Close the open end of a vacuum gripper's suction bar. The bar is an aluminium extrusion, 130 mm wide and 48 mm high, hollow nearly to its edges, with M4 threads 11 mm deep in its four corners on a rectangle of 118 × 36 mm about the centre. A 1 mm rubber gasket lies between. Inside, the pressure changes between 0.6 bar of vacuum and, for release, a blow of at most the same. The gripper works among cartons and people, so nothing may catch at the bar's ends, and the part may add no more than 15 mm to the bar's length. It comes off for cleaning. Each gripper has two bars, which makes 1,200 parts a year.

Pressure hardly loads this part: 0.06 N/mm² over the full 130 × 48 mm is 374 N, or 94 N a screw when it blows. What matters is a flat face that squeezes the gasket evenly between screws 118 mm apart, and a smooth outside.

A 10 mm aluminium plate does both. It is thick enough to sink the M4 heads by 4.5 mm, below the surface, and still leave 5.5 mm under them. An M4 × 16 screw then reaches nearly 10 mm into the bar.

The outline is the bar's 130 × 48 mm, with 3 mm corner radii, so there is no step for a carton to catch on. It is the same either way up and at either end of the bar.

The blank is laser-cut, counterbored and tumbled, then painted. A moulded cap would need a tool for a part this plain.

The part in CadQuery (millimetres):

```python
"""End plate."""

import cadquery as cq

CLEARANCE = {3: 3.4, 4: 4.5, 5: 5.5, 6: 6.6, 8: 9, 10: 11, 12: 13.5}
HEAD = {3: 5.5, 4: 7, 5: 8.5, 6: 10, 8: 13, 10: 16, 12: 18}  # ISO 4762
BAR_W = 130
BAR_H = 48
BAR_BOSS = 11
END_T = 10
END_CORNER = 3

result = (
    cq.Workplane("XY")
    .box(BAR_W, BAR_H, END_T, centered=(True, True, False))
    .edges("|Z")
    .fillet(END_CORNER)
    .faces(">Z")
    .workplane(origin=(0, 0, END_T))
    .rarray(BAR_W - BAR_BOSS - 1, BAR_H - BAR_BOSS - 1, 2, 2)
    .cboreHole(CLEARANCE[4], HEAD[4] + 1, 4.5)
)
```
